- Insulates one live copper bar where it lies clamped against others in busbar trunking.
- The bar is 3 x 110 mm with fully round edges. From mid-length its centre line runs straight to corners at y = ±407 mm, shifts 19.5 mm sideways to corners at y = ±439 and runs straight to y = ±495. The corners are bent to an 8 mm radius.
- A joint pack needs at least the last 35 mm of each tip bare.
- On one face its neighbour is another bar insulated in the same way. On the other, a 0.25 mm polyester liner parts it from earthed metal. The liner ends at y = ±402 mm. Past it, some of the bars have a bare earth bar beside them, with only air in the liner's place. That gap stays near 0.25 mm through the first bend and opens only from about y = ±409.
- 690 V between bars, 1,000 V insulation rating, 8 kV impulse.
- The bar runs at about 86 °C. Its own heat and its neighbour's, together 132 W/m, may leave through one face. Clamping pressure is about 0.8 bar, for decades.
- Room: at most 0.75 mm on each face.
- 12,000 a year.

Film wound on the finished bar follows the offsets, which a pushed-on sleeve would have to be forced over. I choose adhesive polyester film of class B, good for 130 °C against the bar's 86.

The build is 0.5 mm all round. Two wrapped bars then have 1 mm between them, and with the liner there is 0.75 mm to earth. There the 8 kV impulse stresses the film at 10.7 kV/mm. Just past the liner's ends it is worse: the 0.25 mm of air can flash over, and the winding alone then takes 8 kV across 0.5 mm, or 16 kV/mm; a flash test has to prove each winding. Thicker film would cost heat flow and creep more under the clamp. At 0.5 mm, with a conductivity of about 0.2 W/mK, 132 W/m through one 107 mm flat face drops only 3 K.

The winding covers both bends and stops at y = ±457, on the straight part of the tip. That leaves 38 mm bare for the pack.

CAD program (build123d, mm):

```python
"""Outer wrap."""

from build123d import *

LENGTH = 800
BAR_WIDTH = 110
BAR_THICK = 3
WRAP = 0.5
TIP_PITCH = 17
THROAT = 7
KNEE = 39
WRAP_END = 57
BEND_R = 8  # on the centre line
STACK_PITCH = BAR_THICK + 2 * WRAP
INNER_OFFSET = (TIP_PITCH - STACK_PITCH) / 2
OUTER_OFFSET = 3 * INNER_OFFSET
thick = BAR_THICK
offset = OUTER_OFFSET
reach = WRAP_END
skin = WRAP

far = [(0, LENGTH / 2 + THROAT), (offset, LENGTH / 2 + KNEE), (offset, LENGTH / 2 + reach)]
with BuildPart() as bar:
    with BuildLine() as path:
        FilletPolyline(*[(x, -y) for x, y in reversed(far)], *far, radius=BEND_R)
    with BuildSketch(Plane.XZ.offset(LENGTH / 2 + reach)):
        with Locations((offset, 0)):
            SlotOverall(BAR_WIDTH + 2 * skin, thick + 2 * skin, rotation=90)
            if skin:
                SlotOverall(BAR_WIDTH, thick, rotation=90, mode=Mode.SUBTRACT)
    sweep(path=path.wire())

result = bar.part
```
